A flat valve in a hydraulic motor must turn in step with a rotor whose axis circles the valve's axis, 2.88 mm off. This short link connects them. The datum is the valve's flat face; forward is toward the rotor.
- Sockets in both: 12 involute teeth, module 2, 25°, 24.5 mm inside, 29.1 mm outside, tooth gaps 4.84 mm.
- Valve: teeth from 0.5 to 6.3 mm behind the datum, socket floor at 8.3 mm.
- Between them: a fixed plate from 0 to 19 mm forward, with a 29 mm hole on the valve's axis.
- Rotor: teeth from 19 mm forward; a loose disc inside it at 26.85 mm ends the room.
- Torque: at most 190 Nm, if 300 bar pressed the whole 61.9 mm valve on its plate with friction of 0.1.
- Up to 470 rpm, either way, in oil.
- 3,000 pieces a year.

With so little length available, this link has to lean a lot. Its head centres are 27.5 mm apart, so it leans asin(2.88 / 27.5) = 6°.

The heads are therefore only 4 mm long. Even so, the lean moves their tooth ends 0.21 mm, more than the 0.14 mm of play on each side of a straight tooth. The flanks are barrel shaped and fall away by another 0.17 mm there, which frees them.

Each end rises to a shallow dome, 34.7 mm over both. The domes meet the valve's socket floor and the loose disc near the centre, where a flat end would touch with its rim. They also limit the float, so the teeth in the rotor stay off the fixed plate.

The neck is 18 mm, well below the 23 mm tooth roots, so the hob runs out freely. At 190 Nm it sees 16 × 190 / (π × 0.018³) = 166 MPa. The teeth rub at every turn, hence 20MnCr5, turned, hobbed and case-hardened. Both ends are alike, so it fits either way round.

CAD program (CadQuery, mm):

```python
"""Valve drive. Z runs forward along the link, and z = 0 is the middle of the head in the rotor, not the brief's datum.
The middle of the valve's head, at z = -27.5, sits 4.4 mm behind the valve's flat face."""

from math import acos, cos, degrees, radians, sin, tan
import cadquery as cq

TEETH, MODULE, PRESSURE_ANGLE = 12, 2, 25
TOOTH_T, TIP_D, ROOT_D = 4.56, 28.4, 23
LINK_SPAN = 27.5
LINK_HEAD = 4
LINK_NECK = 18
LINK_END = 3.6
LINK_CROWN = 12


def polar(r, angle):
    return r * cos(radians(angle)), r * sin(radians(angle))


LINK_HALF = [(2, LINK_END), (ROOT_D / 2 - 2, LINK_HEAD / 2), (TIP_D / 2 - 0.2, LINK_HEAD / 2), (TIP_D / 2, 0),
             (TIP_D / 2 - 0.2, -LINK_HEAD / 2), (LINK_NECK / 2 + 1, -LINK_HEAD / 2), (LINK_NECK / 2, -LINK_HEAD / 2 - 1)]


def to_axis(points):
    return [(0, points[0][1]), *points, (0, points[-1][1])]


def flank(thickness, d):
    """Half the angle of an involute tooth at diameter d."""
    pitch_d, angle = TEETH * MODULE, radians(PRESSURE_ANGLE)
    rolled = acos(pitch_d * cos(angle) / d)
    return degrees(thickness / pitch_d + tan(angle) - angle - tan(rolled) + rolled)


def tooth(z, thickness, inner_d, outer_d, centre=0, gap=False):
    """The outline of one tooth, or of the gap between two, at height z."""
    ds = inner_d, (inner_d + outer_d) / 2, outer_d
    half = [180 / TEETH - flank(thickness, d) if gap else flank(thickness, d) for d in ds]
    left, right = ([polar(d / 2, centre + side * a) for d, a in zip(ds, half)] for side in (1, -1))
    return (
        cq.Workplane("XY", origin=(0, 0, z))
        .moveTo(*left[0])
        .threePointArc(left[1], left[2])
        .threePointArc(polar(outer_d / 2, centre), right[2])
        .threePointArc(right[1], right[0])
        .threePointArc(polar(inner_d / 2, centre), left[0])
        .close()
        .val()
    )


def both_ends(half, span):
    return half + [(r, -span - z) for r, z in half[::-1]]


section = to_axis(both_ends(LINK_HALF, LINK_SPAN))

reach = LINK_HEAD / 2 + 1
gap = cq.Solid.makeLoft([
    tooth(z, TOOTH_T - z**2 / LINK_CROWN, ROOT_D, TIP_D + 0.2, 180 / TEETH, gap=True)
    for z in (-reach, 0, reach)
])

drive = cq.Workplane("XZ").polyline(section).close().revolve(360, (0, 0), (0, 1))
for z in (0, -LINK_SPAN):
    gaps = (
        cq.Workplane("XY", origin=(0, 0, z))
        .polarArray(0, 0, 360, TEETH)
        .eachpoint(lambda loc: gap.moved(loc), useLocalCoordinates=True)
    )
    drive = drive.cut(gaps)

result = drive
```
